The motor of a vertical slide hangs beside it and drives the screw by a belt. This piece carries the motor from the slide's end plate. Datum: the screw's axis on the end plate's face, y toward the motor, x away from the slide's base.

- End plate: M5 threads at (±23.6, ±23.6). A 36 mm pulley is already on the screw when the bracket goes on.
- Motor: axis at (0, 205), to slide 2.5 mm inward and 1.5 mm outward. Its 107 mm flange lies on the end plate's side and has M5 threads on a 47.5 mm radius at 30, 120, 210 and 300 degrees. Its 10 mm shaft passes through, and a 23 mm pulley hub reaches 1.5 mm in.
- A duct holder bolts on from the same side with M6 at (-4, 68) and (-4, 141).
- A 13 mm grommet head stands at (-34, -18). A key must reach screws at (3, -21.5) and (14, -21.5).

Motor and bracket weigh 5.1 kg, the belt pulls with 160 N, and somebody may pull the duct along the screw's axis with 100 N at (129, 261). 200 a year.

A flat plate does it: 6061, 10 mm thick and 98 mm wide, rounded about the motor at 54.5 mm radius. The motor's 50 N hangs 181 mm beyond the nearest screws, and the pull on the duct acts 237 mm beyond them. Across their two holes that bends the plate with (50 x 181 + 100 x 237) / (87 x 10²/6) = 23 MPa. The duct's pull also twists it, with 100 x 129 / (0.31 x 98 x 10²) = 4 MPa of shear, so strength isn't the issue.

The bore over the screw is 38 mm, so the bracket passes the 36 mm pulley with 1 mm all round. The motor's opening is a slot of the same width. It and the four 5.5 mm bolt slots each give 4 mm of movement, from 202.5 to 206.5 mm, to slacken and tighten the belt.

The grommet gets a 14 mm cut that opens through the sloping corner. Two 8 mm holes admit the key; the nearer one runs into the bore. The duct holder's M6 threads are cut straight into the plate.

Screw holes and motor slots are milled in one set-up, which keeps the slots in line with the screw. The end plate and the motor's flange lie on the same face of the bracket, so the shafts are as parallel as that face is flat. The plate is anodised black.

The part in build123d (millimetres):

```python
"""Motor bracket."""

import math
from functools import cache
from build123d import *

CLEAR = {3: 3.4, 4: 4.5, 5: 5.5, 6: 6.6}  # clearance holes
LINE = 75  # the two guide lines, from the middle
SCREW_H = 49  # the ball screw above the base
MOTOR_SQUARE = 47.2
LEAD_HOLE_OFF = 18
LEAD_HOLE_H = 15
ADAPTER_W = 254
MID_Z = ADAPTER_W / 2
SCREW_Z = MID_Z + LINE
BELT_PITCH = 5
BELT_TEETH = 102
PULLEY_TEETH = 20
BELT_CENTRES = (BELT_TEETH - PULLEY_TEETH) * BELT_PITCH / 2
BRACKET_T, BRACKET_W, BRACKET_R, BRACKET_FOOT, BRACKET_CORNER = 10, 98, 54.5, 33, (20, 30)
BRACKET_BORE, BELT_SLACK, BELT_TAKE_UP = 38, 2.5, 1.5  # the motor slides 2.5 toward the screw and 1.5 away from it
BRACKET_KEY_D = 8  # a key reaches the home switch's screws
FLANGE_BOLT_R = 47.5
FLANGE_BOLT_TURN = 30
ARM_SCREW_OFF = 21.5
ARM_SCREW_H = (52, 63)
HOLDER_BOLTS = [(45, 270), (45, 343)]  # above the slide's base, and across the slide, as SCREW_H and SCREW_Z
TOP = (Align.CENTER, Align.CENTER, Align.MAX)


def polar(radius, angle):
    return radius * math.cos(math.radians(angle)), radius * math.sin(math.radians(angle))


def both_sides(half):
    """A closed outline from its right half."""
    return half + [(-x, y) for x, y in reversed(half)]


def bore(d, depth):
    """A hole down from each current location."""
    Cylinder(d / 2, depth, align=TOP, mode=Mode.SUBTRACT)


def on_top(points, z):
    return [(x, y, z) for x, y in points]


BRACKET_SCREW_POINTS = [(i * MOTOR_SQUARE / 2, j * MOTOR_SQUARE / 2) for i in (1, -1) for j in (1, -1)]
FLANGE_BOLT_POINTS = [polar(FLANGE_BOLT_R, FLANGE_BOLT_TURN + 90 * k) for k in range(4)]
HOLDER_BOLT_POINTS = [(y - SCREW_H, z - SCREW_Z) for y, z in HOLDER_BOLTS]
BRACKET_KEY_POINTS = [(h - SCREW_H, -ARM_SCREW_OFF) for h in ARM_SCREW_H]
BRACKET_NOTCH, BRACKET_NOTCH_D = (LEAD_HOLE_H - SCREW_H, -LEAD_HOLE_OFF), 14
SLOT_SHIFT, SLOT_TRAVEL = (BELT_TAKE_UP - BELT_SLACK) / 2, BELT_TAKE_UP + BELT_SLACK


@cache
def bracket_outline():
    half, (across, up) = BRACKET_W / 2, BRACKET_CORNER
    with BuildSketch() as shape:
        Polygon(*both_sides([(half - across, -BRACKET_FOOT), (half, up - BRACKET_FOOT), (half, BELT_CENTRES)]), align=None)
        with Locations((0, BELT_CENTRES)):
            Circle(BRACKET_R)
        fillet([v for v in shape.vertices() if abs(abs(v.X) - half) < 0.01 and BELT_CENTRES / 2 < v.Y < BELT_CENTRES], 20)
    return shape.sketch


with BuildPart() as bracket:
    extrude(bracket_outline(), BRACKET_T)
    with Locations((0, 0, BRACKET_T)):
        bore(BRACKET_BORE, BRACKET_T)
    with Locations((*BRACKET_NOTCH, BRACKET_T)):  # clears the grommet of the home switch's leads
        bore(BRACKET_NOTCH_D, BRACKET_T)
    with Locations(*on_top(BRACKET_KEY_POINTS, BRACKET_T)):
        bore(BRACKET_KEY_D, BRACKET_T)
    with Locations(*on_top(BRACKET_SCREW_POINTS, BRACKET_T)):
        bore(CLEAR[5], BRACKET_T)
    with Locations(*on_top(HOLDER_BOLT_POINTS, BRACKET_T)):
        bore(6, BRACKET_T)
    with BuildSketch():  # slots, to tighten the belt
        with Locations((0, BELT_CENTRES + SLOT_SHIFT)):
            SlotCenterToCenter(SLOT_TRAVEL, BRACKET_BORE, rotation=90)
            with Locations(*FLANGE_BOLT_POINTS):
                SlotCenterToCenter(SLOT_TRAVEL, CLEAR[5], rotation=90)
    extrude(amount=BRACKET_T, mode=Mode.SUBTRACT)

result = bracket.part
```
